This is the hollow link from shoulder to elbow of a hanging 25 kg robot arm in cutting dust; 100 a year. Datum: shoulder axis y; the parallel elbow axis is at x 905 mm.

Shoulder: it turns between faces at y −178 and 115. The −y end takes a bearing and seal, 100 across, 20 long together. The +y end takes a 222 motor plate and reducer (24 M8, three M5 and one 8 mm pin on 206); the motor, 130 square and 185 long, lies inside.

Elbow: 178 wide about y 0. On −y, a trunnion with 84 pilot and six M6 on 104; on +y, a reducer needing a 168 bore, and twelve M8 and two 8 mm dowels on 184. Bolted covers close both sides.

The forearm rolls within a 100 mm radius, 120 below the elbow axis, and folds 131° back; forwards, a buffer must be met at 173°. The buffer is on the elbow: its 34 × 12 face lies 164 along the forearm from the elbow axis and 43 below it, at y −88 to −76. A 15 mm cable bundle runs inside. Peaks: 2,700 N m shoulder, 1,100 elbow.

The link must be a housing at both ends and a cable duct between, yet light, because the shoulder carries it. At this volume that means a sand casting in A356, poured lying, with cores for the hollow and the fork's gap. Walls are 8 mm, draft 1.5°, and machined faces get 2.5 mm of stock. Two places need extra metal for that. The fork's inner walls are cast 14.5 mm thick, for a finished 12 at the seats of the trunnion and the cable tie mount; at 13.8 these would have only 1.8 of stock. Round the window, a cast pad stands 2.5 mm proud of the cover's seat; without it the seat would have under 1 at its shoulder end, and raw skin might be left there. Milling the seat takes the pad away.

- The shoulder barrel is 236 across and 287 long, 3 mm clear of each face. It steps up to 248 towards the reducer, where a thick flange takes the 24 screws.
- The elbow fork is 184 wide inside, 3 mm clear each side. Its reducer sits in a closed cast tube, so dust from the gap can't enter the prong.
- A scallop of 102 mm radius under the crotch lets the folded forearm roll.
- A cast lug, 50 wide, inside the near prong meets the buffer.
- A 186 × 106 mm window underneath gives hands access to the cables.

CAD program (FreeCAD, mm):

```python
"""Upper arm."""

import FreeCAD as App
import Part
from FreeCAD import Vector
import math

UPPER_ARM = 905
ELBOW_OFFSET = 120
STOCK = 2.5  # on cast faces that are machined
DRAFT = 1.5
WALL = 8
PITCH = {3: 0.5, 4: 0.7, 5: 0.8, 6: 1, 8: 1.25, 10: 1.5, 12: 1.75, 16: 2}
TAP_DRILL = {3: 2.5, 4: 3.3, 5: 4.2, 6: 5, 8: 6.8, 10: 8.5, 12: 10.2, 16: 14}


def turned(axis, angle):
    return App.Rotation(axis, angle)


X_AXIS, Y_AXIS, Z_AXIS = Vector(1, 0, 0), Vector(0, 1, 0), Vector(0, 0, 1)


def looking(way, x=0, y=0, z=0):
    """The work plane through a point that looks along "+x", "-y" and so on."""
    normal = Vector(*[int(way[0] + "1") * (way[1] == axis) for axis in "xyz"])
    x_dir = Vector(0, normal.x, 0) if normal.x else Vector(1, 0, 0)
    return App.Placement(Vector(x, y, z), App.Rotation(x_dir, normal.cross(x_dir), normal, "ZXY"))


def moved_to(plane, u, v, height=0):
    return plane * App.Placement(Vector(u, v, height), App.Rotation())


def offset(plane, height):
    return moved_to(plane, 0, 0, height)


def placed(plane, shape):
    return shape.transformed(plane.toMatrix())


def polar(r, angle, u=0, v=0):
    return u + r * math.cos(math.radians(angle)), v + r * math.sin(math.radians(angle))


def bolt_circle(d, count, start=None):
    return [polar(d / 2, (180 / count if start is None else start) + k * 360 / count) for k in range(count)]


def corners(w, h, u=0, v=0):
    return [(u + a * w / 2, v + b * h / 2) for a, b in ((1, -1), (1, 1), (-1, 1), (-1, -1))]


def flipped(points):
    """The same points, seen from the other side."""
    return [(u, -v) for u, v in points][::-1]


def oblong(w, h, r, u=0, v=0):
    return [(*p, r) for p in corners(w - 2 * r, h - 2 * r, u, v)]


def inset(circles, by):
    return [(u, v, r - by) for u, v, r in circles]


def round_rim(circles, by, *spots):
    """Points that lie a little inside an outline: (which circle, angle) each."""
    return [polar(circles[k][2] - by, angle, *circles[k][:2]) for k, angle in spots]


def hull(circles):
    """The outline of arcs and tangents round circles (u, v, r), which are listed anticlockwise."""
    if len(circles) == 1:
        u, v, r = circles[0]
        return Part.Wire([Part.Circle(Vector(u, v, 0), Z_AXIS, r).toShape()])
    pairs = list(zip(circles, [*circles[1:], circles[0]]))
    leave = [math.degrees(math.atan2(b[1] - a[1], b[0] - a[0]) - math.acos((a[2] - b[2]) / math.dist(a[:2], b[:2]))) for a, b in pairs]
    edges = []
    for k, (a, b) in enumerate(pairs):
        turn = (leave[k] - leave[k - 1]) % 360
        arc = [Vector(*polar(a[2], leave[k - 1] + turn * t, *a[:2]), 0) for t in (0, 0.5, 1)]
        edges += [Part.Arc(*arc).toShape(), Part.LineSegment(arc[2], Vector(*polar(b[2], leave[k], *b[:2]), 0)).toShape()]
    return Part.Wire(edges)


def slab(plane, circles, low, high):
    return placed(offset(plane, low), Part.Face(hull(circles)).extrude(Vector(0, 0, high - low)))


def rod(plane, d, low, high, u=0, v=0):
    return placed(plane, Part.makeCylinder(d / 2, high - low, Vector(u, v, low)))


def spun(points):
    """A solid of revolution about z through points (r, z)."""
    outline = Part.makePolygon([Vector(r, 0, z) for r, z in [*points, points[0]]])
    return Part.Face(outline).revolve(Vector(0, 0, 0), Z_AXIS, 360)


def flowing(plane, stations, count):
    """A smooth body through stations (height over the plane, circles), lofted at even steps so that it never bulges."""
    rows = [[h, *(n for c in circles for n in c)] for h, circles in stations]
    steps = [math.hypot(b[0] - a[0], max(abs(q - p) for p, q in zip(a[1:], b[1:]))) for a, b in zip(rows, rows[1:])]
    rates = [[(q - p) / s for p, q in zip(a, b)] for a, b, s in zip(rows, rows[1:], steps)]
    slopes = [rates[0], *([2 * p * q / (p + q) if p * q > 0 else 0 for p, q in zip(a, b)] for a, b in zip(rates, rates[1:])), rates[-1]]
    sections = []
    for i in range(count):
        s, k = i * sum(steps) / (count - 1), 0
        while k < len(steps) - 1 and s > steps[k]:
            s, k = s - steps[k], k + 1
        t = s / steps[k]
        row = [(1 + 2 * t) * (1 - t) ** 2 * a + t * t * (3 - 2 * t) * b + steps[k] * t * (1 - t) * ((1 - t) * p - t * q)
               for a, b, p, q in zip(rows[k], rows[k + 1], slopes[k], slopes[k + 1])]
        sections.append(placed(offset(plane, row[0]), hull([row[j:j + 3] for j in range(1, len(row), 3)])))
    return Part.makeLoft(sections, True, False, False, 8)


SIDE_CUTTER = 50


def facing(plane, circles):
    return slab(plane, circles, 0, 12)


def bore(plane, d, depth, lead=0, above=0):
    """lead: the chamfer of a seat"""
    r = d / 2
    mouth = [(r, -lead), (r + lead, 0)] if lead else [(r, above)]
    return placed(plane, spun([(0, mouth[-1][1]), (0, -depth), (r, -depth), *mouth]))


def side(plane, track, depth):
    """A deep wall, left by the rim of a face mill that runs along the track."""
    return slab(plane, [(*at, SIDE_CUTTER) for at in track], -depth, 1)


def hole_tool(d, depth, kind, above):
    r, top = d / 2, above + 0.5
    if kind == "tap":
        core, floor = TAP_DRILL[d] / 2, -depth - 3 * PITCH[d]
        return spun([(0, top), (r, top), (r, -depth), (core, -depth), (core, floor), (0, floor - core * math.tan(math.radians(20)))])
    point = r * math.tan(math.radians(20)) * (kind == "ream")
    return spun([(0, top), (r, top), (r, -depth), (0, -depth - point)])


def holes(plane, points, d, depth, kind, above=0):
    """kind: ream, tap or "tap through"."""
    return [placed(moved_to(plane, *p), hole_tool(d, depth, kind, above)) for p in points]


J2_FLANGE, J2_CIRCLE, J2_SCREW = 222, 206, 8
J3_FLANGE = 162
CASE_SCREWS = 24
RIM_DOWEL = 8
DOWEL_DEPTH = 12
RECESS = 3
TRUNNION_WALL, TRUNNION_PILOT, TRUNNION_SCREWS = 12, 84, bolt_circle(104, 6)
BARREL_WALL, LOOP_ASIDE = 27, 9  # a barrel's wall on the cable side; the arm that leads the harness's loop is screwed to it, beside the axis
LOOP_SCREWS = [(56, LOOP_ASIDE + v) for v in (-7, 7)]
J2_LOOP_AT = 260
LINK_GAP = 3  # between a link and the fork that it turns in


def drum_screws(flange):
    return bolt_circle(flange + 22, 12)


def drum_dowels(flange):
    return bolt_circle(flange + 22, 2, 0)


def case_screws(circle):
    return bolt_circle(circle, CASE_SCREWS)


def case_dowels(circle):
    """It is as thick as the screws, and passes through the motor plate from the link into the case."""
    return bolt_circle(circle, 1, 180)


def plate_screws(circle):
    """They keep a motor and its plate in the barrel while the reducer is off."""
    return bolt_circle(circle, 3, 0)


def drum_cuts(rim, flange, depth):
    """The bore of a fork's drive side, and the bolt circle of its end plate."""
    return [bore(rim, flange + 6, depth + 1, 1),  # drum
            *holes(rim, drum_screws(flange), 8, 20, "tap"),  # end plate screws
            *holes(rim, drum_dowels(flange), RIM_DOWEL, DOWEL_DEPTH + 1, "ream")]  # end plate dowels


def trunnion_cuts(seat):
    """The seat of the hollow trunnion on a fork's cable side."""
    return [bore(seat, 126, 0, above=STOCK + 1),
            bore(seat, TRUNNION_PILOT, TRUNNION_WALL + 1, 0.5),
            *holes(seat, TRUNNION_SCREWS, 6, TRUNNION_WALL + 1, "tap through")]


def loop_seat(near, angle):
    """The inside of a barrel's wall, with x toward the loop arm's screws."""
    return near * App.Placement(Vector(0, 0, -BARREL_WALL), turned(Z_AXIS, angle) * turned(X_AXIS, 180))


def barrel_cuts(near, far, flange, circle, screw, way, loop_at):
    """The two ends of a barrel that turns in a fork: bearing and seal at one, motor plate and reducer at the other."""
    floor = offset(far, -RECESS)
    return [bore(near, 100, 22, 1),  # bearing and seal seat
            bore(offset(near, -22), 94, 6),  # cable way
            *holes(loop_seat(near, loop_at), LOOP_SCREWS, 5, 12, "tap"),  # loop arm screws
            bore(far, flange, RECESS, 0.5),  # motor plate pilot
            bore(floor, way, 26),  # motor way
            *holes(floor, case_screws(circle), screw, 17, "tap"),  # reducer screws
            *holes(floor, case_dowels(circle), screw, DOWEL_DEPTH + 1, "ream"),  # reducer dowels
            *holes(floor, plate_screws(circle), 5, 14, "tap")]  # motor plate screws


SIDE = looking("-y")  # side views are drawn on it as (x, z); its heights run toward -y
END = looking("+x")  # cross sections are drawn on it as (y, z)


def side_rod(d, y0, y1, x=0, z=0):
    return rod(SIDE, d, -y1, -y0, x, z)


CHEEK_INSIDE = -178
DRUM_INSIDE = 115
BARREL_D, BARREL_NEAR, BARREL_FAR = 236, CHEEK_INSIDE + LINK_GAP, DRUM_INSIDE - LINK_GAP
BAND_D, BAND_FROM, BAND_BLEND = 248, 58, 14  # the barrel steps up toward the reducer
ARM_ROWS = [(20, -138, 104, -110, 95, 40),  # x, from y to y, from z to z, corner radius
            (110, -138, 105, -115, 72, 42),
            (260, -136, 108, -108, 52, 44),
            (410, -134, 136, -100, 50, 44),
            (560, -135, 170, -90, 58, 36),
            (700, -136, 184, -76, 68, 22)]
PRONG, CROTCH = 92, 565  # half the gap of the fork at the elbow, and where it ends
PEAR = [(UPPER_ARM, 0, 120), (690, 0, 84)]
PEAR_RIM, FAR_RIM = looking("-y", y=-140), looking("+y", y=190)
PEAR_FLOOR = looking("-y", UPPER_ARM, -PRONG - TRUNNION_WALL)
PEAR_SCREWS = round_rim(PEAR, 9, (0, -92), (0, -30), (0, 35), (0, 92), (1, 105), (1, -105))
NEAR_END, FAR_END = looking("-y", y=BARREL_NEAR), looking("+y", y=BARREL_FAR)
HATCH_TILT = 3
HATCH_SEAT = App.Placement(Vector(200, -15, -107.5), turned(Y_AXIS, -HATCH_TILT) * turned(X_AXIS, 180))
HATCH, HATCH_WINDOW, HATCH_SCREWS = oblong(226, 146, 14), oblong(186, 106, 14), [*corners(206, 126), (0, 63), (0, -63)]
HATCH_TRACK = [HATCH_SEAT.multVec(Vector(u, 0, SIDE_CUTTER)) for u in (-114, 114)]
PEAR_TIE = moved_to(PEAR_FLOOR, -165, -50)
ARM_TIE = looking("-z", 250, -40, 34)
ARM_SIDE = looking("-y", 170, -137, 22)
ARM_HOLES = [(HATCH_SEAT, [(-124, -10), (-124, 10)]), (ARM_SIDE, [(0, 0)])]  # for the user's equipment
J3_BACK, J3_FORWARD = 131, 172  # the elbow's range, from a forearm that lies along the upper arm
STOP_SEAT = looking("-y", 164, -76, -62)
STOP_FRONT = 10
BUFFER_PAD = 9
STRIKER = App.Placement(Vector(UPPER_ARM, 0, 0), turned(Y_AXIS, -J3_FORWARD - 1)) * looking("+x", STOP_SEAT.Base.x, -PRONG, STOP_SEAT.Base.z + STOP_FRONT + BUFFER_PAD)
STRIKER_SECTION, STRIKER_WIDTH = [(-1, 0), (12, 0), (12, 12), (-1, 40)], 50  # the lug inside the near prong that the buffer meets 1 degree past the limit
SCALLOP_R, SCALLOP_FROM, SCALLOP_FULL, SCALLOP_TO = 102, 190, 235, 450  # along the forearm, as it lies 2 degrees past its backward limit
SCALLOP_AXIS = App.Placement(Vector(UPPER_ARM, 0, 0), turned(Y_AXIS, J3_BACK + 2)) * looking("+x", z=-ELBOW_OFFSET)
UPPER_ARM_CUTS = [facing(NEAR_END, [(0, 0, 135)]),
                  facing(FAR_END, [(0, 0, 131)]),
                  facing(PEAR_RIM, inset(PEAR, -12)),  # near cover rim
                  facing(FAR_RIM, inset(PEAR, -12)),  # far cover rim
                  *barrel_cuts(NEAR_END, FAR_END, J2_FLANGE, J2_CIRCLE, J2_SCREW, 180, J2_LOOP_AT),
                  *trunnion_cuts(PEAR_FLOOR),
                  *drum_cuts(moved_to(FAR_RIM, UPPER_ARM, 0), J3_FLANGE, FAR_RIM.Base.y - PRONG),
                  *[tool for rim in (PEAR_RIM, FAR_RIM) for tool in holes(rim, PEAR_SCREWS, 6, 14, "tap")],  # cover screws
                  side(PEAR_RIM, [(p.x, p.z) for p in HATCH_TRACK], 225),  # hatch seat
                  *holes(HATCH_SEAT, HATCH_SCREWS, 5, 9, "tap"),  # hatch screws
                  *[tool for face, points in ARM_HOLES for tool in holes(face, points, 6, 9, "tap", 2)],  # equipment holes
                  bore(PEAR_TIE, 30, 0, above=STOCK + 1),  # tie mount seat
                  *[tool for seat in (PEAR_TIE, ARM_TIE) for tool in holes(seat, [(0, 0)], 4, 7.5, "tap")]]  # tie mount screws


def arm_beam(rows, wall=0):
    lean = math.tan(math.radians(DRAFT))

    def section(y0, y1, z0, z1, r):
        low, high = z0 + r, z1 - r
        return [(y1 - r + lean * low, low, r), (y1 - r, 0, r), (y1 - r - lean * high, high, r),
                (y0 + r + lean * high, high, r), (y0 + r, 0, r), (y0 + r - lean * low, low, r)]

    return flowing(END, [(row[0], inset(section(*row[1:]), wall)) for row in rows], 10)


def fork_gap(grow=0):
    """The room between the prongs, in which the elbow turns."""
    return slab(App.Placement(), inset(oblong(600, 2 * PRONG, 36, CROTCH + 300), -grow), -150, 150)


def scallop(grow=0):
    """Under crotch and prongs, so that the forearm can roll when it is folded right back."""
    r = SCALLOP_R + grow
    return placed(SCALLOP_AXIS, spun([(0, SCALLOP_FROM), (PRONG - 4 + grow, SCALLOP_FROM), (r, SCALLOP_FULL), (r, SCALLOP_TO), (0, SCALLOP_TO)]))


def elbow_way():
    """The gap as the core forms it, round the striker."""
    section = Part.makePolygon([Vector(u, v, 0) for u, v in [*STRIKER_SECTION, STRIKER_SECTION[0]]])
    striker = placed(offset(STRIKER, -STRIKER_WIDTH / 2), Part.Face(section).extrude(Vector(0, 0, STRIKER_WIDTH)))
    return fork_gap().fuse(scallop()).removeSplitter().cut(striker)


def barrel_band():
    r, turn = 20, math.degrees(math.atan2(BAND_D / 2 - BARREL_D / 2 + 1, BAND_BLEND))
    centre = BAND_D / 2 - r, BAND_FROM + r * math.tan(math.radians(turn / 2))
    arc = [Vector(*polar(r, angle, *centre), 0) for angle in (-turn, -turn / 2, 0)]
    low, high = BAND_FROM - BAND_BLEND, BARREL_FAR + STOCK
    lines = Part.makePolygon([arc[2], Vector(BAND_D / 2, high, 0), Vector(0, high, 0), Vector(0, low, 0), Vector(BARREL_D / 2 - 1, low, 0), arc[0]])
    outline = Part.Wire([Part.Arc(*arc).toShape(), *lines.Edges])
    return Part.Face(outline).revolve(Vector(0, 0, 0), Y_AXIS, 360)


def upper_arm_block():
    body = arm_beam(ARM_ROWS).fuse([
        side_rod(BARREL_D, BARREL_NEAR - STOCK, BARREL_FAR + STOCK),
        slab(SIDE, PEAR, -FAR_RIM.Base.y - STOCK, STOCK - PEAR_RIM.Base.y),
        slab(HATCH_SEAT, HATCH, -WALL, STOCK)])  # a pad that gives the hatch's seat its stock at the shoulder end too
    return body.removeSplitter().fuse(barrel_band()).removeSplitter()


def upper_arm_outside():
    return upper_arm_block().cut(elbow_way())


def upper_arm_room():
    room = side_rod(BARREL_D - 2 * WALL, BARREL_NEAR + 12, BARREL_FAR)
    room = room.makeFillet(6, [e for e in room.Edges if isinstance(e.Curve, Part.Circle)])
    room = room.fuse([arm_beam(ARM_ROWS, WALL), slab(SIDE, inset(PEAR, WALL), -FAR_RIM.Base.y - 20, 20 - PEAR_RIM.Base.y)]).removeSplitter()
    room = room.cut([fork_gap(TRUNNION_WALL + STOCK), scallop(WALL),
                     side_rod(134, BARREL_NEAR, BARREL_NEAR + BARREL_WALL),  # bearing boss
                     side_rod(BARREL_D - 6, BARREL_FAR - 28, BARREL_FAR + 1),  # flange for the reducer
                     side_rod(BARREL_D - 6, FAR_RIM.Base.y - 28, 220, UPPER_ARM),  # flange for the end plate
                     side_rod(J3_FLANGE + 6 + 2 * WALL, PRONG, 220, UPPER_ARM),  # the drum is a closed tube, which keeps dust out of the prong
                     *[side_rod(18, -170, -100, *p) for p in PEAR_SCREWS],
                     *[side_rod(18, 160, 220, *p) for p in flipped(PEAR_SCREWS[4:])],
                     slab(HATCH_SEAT, inset(HATCH, -6), -15, 5),
                     *[slab(face, [(*at, 8) for at in points], -15, 5) for face, points in ARM_HOLES],
                     rod(ARM_TIE, 32, -20, 0)])
    room = room.fuse([slab(HATCH_SEAT, HATCH_WINDOW, -20, 10),
                      side_rod(94 - 2 * STOCK, BARREL_NEAR - 20, 0),
                      side_rod(180 - 2 * STOCK, 1, BARREL_FAR + 20),
                      side_rod(TRUNNION_PILOT - 2 * STOCK, -110, 0, UPPER_ARM),
                      side_rod(J3_FLANGE + 1, -20, FAR_RIM.Base.y + 20, UPPER_ARM)])
    return room.removeSplitter()


outside = upper_arm_outside()
room = upper_arm_room()
cuts = UPPER_ARM_CUTS

piece = outside.cut(room).cut(cuts)

result = piece.removeSplitter()
Part.show(result)
```
